A bench analyzer cools its electronics with one 80 mm fan that blows out through the side wall. This part holds the fan to an upright bulkhead. 450 are needed a year.

Positions are from the fan's axis, which runs level and parallel to the bulkhead, 54 mm behind its rear face.
- Fan: 80 x 80 x 25 mm, 80 g, holes for M4 on a 71.5 mm square, screwed from the outlet side.
- The fan's inner face lies 12 mm further toward the side wall than the bulkhead's two M4 nuts. These sit 30 mm above and below the axis, and their screws are driven from behind.
- Fan and bracket leave together through a rear opening 148 mm wide and 106 mm high.
- Indoor air, continuous running, light vibration.

The fan's face stands square to the bulkhead, so one bend is enough: an L of 2 mm DC01 steel, laser-cut, bent and zinc plated.

The long leg runs 97 mm back from the bulkhead and is 86 mm high, 3 mm more than the fan above and below. That passes the 106 mm opening with 20 mm to spare. A 76 mm hole clears the blades' air path and leaves 5 mm of sheet at the edges. Four 5.4 mm holes on the 71.5 mm square take clinch nuts, so the fan's long screws need no spanner behind the sheet. These nuts set the leg's size: an M4 clinch nut needs 6.9 mm from its hole's centre to the edge of the sheet, to keep the edge from bulging and the nut tight. With only 2 mm of sheet beyond the fan the centres would lie 6.25 mm from the edges; with 3 mm above, below and at the rear end they lie 7.25 mm from them.

The foot is 20 mm wide, with two 4.5 mm holes 12 mm from the fan's face. They clear the bend, whose outer radius is 4 mm, and a driver reaches them from behind. The 0.8 N fan hangs on the leg's 86 mm height, its stiff direction.

CAD program (build123d, mm):

```python
"""Fan bracket.

Z is up, +Y points to the rear and +X to the side wall. The origin is not on the fan's axis, which runs along X at y = 428, z = 158.
The fan's inner face is at x = 98, and the bulkhead's rear face at y = 374.
"""

import math
from build123d import *

SHEET = 2
BEND = 2 * SHEET  # outer radius of a chassis bend
FLANGE, FLANGE_SCREW = 20, 12  # chassis flanges and their screws, from the outer face
CLEAR = {3: 3.4, 4: 4.5, 5: 5.5, 6: 6.6}  # clearance holes to ISO 273
CLINCH = {3: 4.2, 4: 5.4, 5: 6.4, 6: 8.7}  # holes for self-clinching standoffs and nuts
VENT_Y = 428
VENT_Z = 158
MID_WALL = 372
FAN_X = 98
FAN_SIDE = 80
FAN_HOLES = 71.5
FAN_SCREW_RISE = 30
ADD = Mode.ADD
CUT = Mode.SUBTRACT
WAYS = {"X": (1, 0, 0), "Y": (0, 1, 0), "Z": (0, 0, 1)}


def across(axis, at):
    return {"X": Plane.YZ.offset(at), "Y": Plane.XZ.offset(-at), "Z": Plane.XY.offset(at)}[axis]


def line_through(corners, closed=False):
    """Straight lines from corner to corner, rounded where a corner has a radius."""
    spots, ends, edges = [Vector(*c[:2]) for c in corners], [], []
    for k, (c, p) in enumerate(zip(corners, spots)):
        if len(c) < 3 or not c[2]:
            ends.append((p, None, p))
            continue
        back, on = (spots[k - 1] - p).normalized(), (spots[(k + 1) % len(spots)] - p).normalized()
        half = math.acos(back.dot(on)) / 2
        leg, crown = c[2] / math.tan(half), c[2] / math.sin(half) - c[2]
        ends.append((p + back * leg, p + (back + on).normalized() * crown, p + on * leg))
    for k, (a, middle, b) in enumerate(ends):
        if middle is not None:
            edges.append(Edge.make_three_point_arc(a, middle, b))
        if (closed or k < len(ends) - 1) and ((ahead := ends[(k + 1) % len(ends)][0]) - b).length > 1e-5:
            edges.append(Edge.make_line(b, ahead))
    return Wire(edges)


def inset(corners, by, closed=False):
    """The same corners, moved to the left of their run."""
    spots, out = [Vector(*c[:2]) for c in corners], []
    for k, (c, p) in enumerate(zip(corners, spots)):
        before = (p - spots[k - 1] if k or closed else spots[1] - p).normalized()
        after = (spots[(k + 1) % len(spots)] - p).normalized() if closed or k < len(spots) - 1 else before
        q = p + Vector(0, 0, 1).cross(before + after) * (by / (1 + before.dot(after)))
        out.append((q.X, q.Y, c[2] - by * math.copysign(1, before.cross(after).Z)) if len(c) > 2 else (q.X, q.Y))
    return out


def prism(axis, a, b, corners, mode=ADD):
    with BuildSketch(across(axis, a)) as outline:
        add(Face(line_through(corners, closed=True)))
    extrude(outline.sketch, b - a, dir=WAYS[axis], mode=mode)


def rounds(axis, a, b, d, at=((0, 0),), mode=ADD):
    with BuildSketch(across(axis, a)) as circles:
        with Locations(*at):
            Circle(d / 2)
    extrude(circles.sketch, b - a, dir=WAYS[axis], mode=mode)


def holes(axis, a, b, d, at=((0, 0),)):
    rounds(axis, a, b, d, at, CUT)


def folded(axis, a, b, path, t):
    """Sheet of thickness t, to the left of a path with rounded bends."""
    prism(axis, a, b, [*path, *inset(path, t)[::-1]])


def grid(us, vs):
    return [(u, v) for v in vs for u in us]


def square(side, u=0, v=0):
    return grid((u - side / 2, u + side / 2), (v - side / 2, v + side / 2))


def pair(u):
    return (-u, u)


FAN_BRACKET_SCREWS = [(FAN_X - FLANGE_SCREW, VENT_Z + rise) for rise in pair(FAN_SCREW_RISE)]

face, rise = MID_WALL + SHEET, FAN_SIDE / 2 + 3  # the clinch nuts' centres need 6.9 to the sheet's edges
with BuildPart() as bracket:
    folded("Z", VENT_Z - rise, VENT_Z + rise, [(FAN_X - FLANGE, face), (FAN_X, face, BEND), (FAN_X, VENT_Y + rise)], SHEET)
    holes("X", FAN_X - SHEET, FAN_X, FAN_SIDE - 4, [(VENT_Y, VENT_Z)])
    holes("X", FAN_X - SHEET, FAN_X, CLINCH[4], square(FAN_HOLES, VENT_Y, VENT_Z))
    holes("Y", face, face + SHEET, CLEAR[4], FAN_BRACKET_SCREWS)

result = bracket.part
```
